A driven vehicle wheel needs a hub between its gearbox shaft and its rubber tread, 400 a year, for a dry hall floor. Measured outward from the shaft's shoulder, the 16 mm shaft is 30 mm long, with an M5 thread in its end and a 5 mm key, 22 mm long with round ends, standing 2 mm proud; the tread has a 126 mm bore and lies between 10 and 50 mm. A fixed arm with a 50 mm hole round the shaft ends at 5.4 mm, and screw heads on a 70 mm circle reach 8.2 mm; the hub must pass 25 N m and 550 N radially, and a 25 mm washer, 3 mm thick, with a 5 mm screw head on it must stay inside the tread's outer face.

The shaft's shoulder lies inside the fixed arm, so the hub starts with a slim boss, 34 mm across and 10 mm long, that enters the 50 mm hole. The disc begins where the boss ends and passes the screw heads with 1.8 mm to spare.

I turn it from 6061-T6 in two chuckings and broach the keyway. The bore is 31 mm long on a 30 mm shaft, so the end washer clamps the hub and not the shaft. At 25 N m the key presses with 25/0.008 = 3.1 kN on 2 × 17 mm of straight flank. That is 92 N/mm², about a third of the alloy's yield.

The disc is 21 mm thick. Beyond it only a 6 mm rim carries the tread, and the 19 mm recess inside hides the washer and screw head, which need 8 mm.

CAD program (FreeCAD, mm):

```python
"""Wheel hub. The inner face of its boss is z = 0."""

import FreeCAD as App
import Part
from FreeCAD import Vector

SIDES = (-1, 1)
WHEEL_W = 40
TRACK = 380
HUB_D = 126
HUB_BOSS = 34
HUB_RIM = 6
ARM_X = 140
SHAFT_D = 16
SHAFT_FROM = 20
SHAFT_TO = 50
KEY = 5
HUB_L, KEYWAY_TO = SHAFT_TO - SHAFT_FROM + 1, SHAFT_D / 2 + 2.3
HUB_FACES = [TRACK / 2 + k * WHEEL_W / 2 - ARM_X - SHAFT_FROM for k in SIDES]


def turned(profile):
    """Half section of a round piece from (diameter, z) corners, in the XZ plane."""
    points = [Vector(d / 2, 0, z) for d, z in profile]
    return Part.Face(Part.makePolygon(points + points[:1]))


(a, b), inner = HUB_FACES, HUB_D - 2 * HUB_RIM
section = turned([(SHAFT_D, 0.5), (SHAFT_D + 1, 0), (HUB_BOSS, 0), (HUB_BOSS, a), (HUB_D, a), (HUB_D, b), (inner, b), (inner, HUB_L), (SHAFT_D, HUB_L)])
hub = section.revolve(Vector(0, 0, 0), Vector(0, 0, 1), 360)
keyway = Part.makeBox(KEYWAY_TO, KEY, HUB_L, Vector(0, -KEY / 2, 0))  # DIN 6885 keyway
hub = hub.cut(keyway)

result = hub
Part.show(result)
```
